This conductor joins the battery's minus post to two motor controllers on the power deck of a 48 V robot. All three terminals are M8 and lie at one height. Take the post as zero, x across and y rearward: the controllers' minus terminals are at (-90, -30) and (150, -30).

Their plus terminals lie in the same plane at (-150, -30) and (90, -30). The bar on those is a comb, with its spine between y = -73 and -53 and a 20 wide finger back to y = -20 at each terminal, and we want 10 mm of air to it. At full load about 140 of the battery's 187 A flow through it, half to each controller. The cover over the deck lets cooling air through, so damp and dust get in, and a dropped spanner must not bridge the two poles. We build 40 a year.

A straight strip from the post to the far controller would run into the plus bar at x = 90. So the bar is a comb: a spine along y = 0 and a finger forward to each controller. At 20 wide, the spine's edge lies at y = -10, exactly 10 from the plus bar. The fingers end at y = -40, 13 from the plus bar's spine.

It is laser-cut from 4 mm copper. The section of 80 mm² carries about 70 A in each branch, 0.9 A/mm². The longer branch is some 180 mm, or 0.04 milliohm, and makes about 0.2 W, so it stays cool.

The holes are 9 for M8, which takes up small errors between three separate units. The plus bar has the same play of 0.5 each way, and together they could cut the 10 of air to 9. So this bar is pushed rearward, and the plus bar forward, while their screws are tightened. The bar is tumbled, tinned against damp, and coated with epoxy powder except at the contact spots. The coating protects against the spanner, with rubber caps over the screws.

The part in CadQuery (millimetres):

```python
"""Minus bar.

y runs rearward from the robot's nose, so the post lies at (0, 1370); z = 0 is the bar's underside.
"""

import cadquery as cq


def both(size, middle=0):
    return middle - size, middle + size


CLEAR = {3: 3.4, 4: 4.5, 5: 5.5, 6: 6.6, 8: 9, 10: 11, 12: 13, 20: 21}
BUSBAR_W = 20
BUSBAR_T = 4
CONTROLLER_X = 120
CONTROLLER_Y = 1395
POLE_X = 30
POLE_Y = -55
MINUS_BAR_Y = 1370


def block(xs, ys, zs):
    """A block between coordinates in the open part."""
    return cq.Workplane("XY").box(
        xs[1] - xs[0], ys[1] - ys[0], zs[1] - zs[0], centered=False
    ).translate((xs[0], ys[0], zs[0]))


POLES = [(x + POLE_X, CONTROLLER_Y + POLE_Y) for x in both(CONTROLLER_X)]
MINUS_TERMINALS = [(0, MINUS_BAR_Y), *POLES]
spine = MINUS_BAR_Y
terminals = MINUS_TERMINALS

xs, r = [x for x, _ in terminals], BUSBAR_W / 2
bar = block((min(xs) - r, max(xs) + r), both(r, spine), (0, BUSBAR_T))
for x, y in POLES:
    bar = bar.union(block(both(r, x), (y - r, spine + r), (0, BUSBAR_T)))

# the outer corners and the ends of the legs
bar = bar.edges("|Z").edges("<X or >X or <Y").fillet(3)

holes = cq.Workplane("XY").pushPoints(terminals).circle(CLEAR[8] / 2).extrude(BUSBAR_T)
result = bar.cut(holes)
```
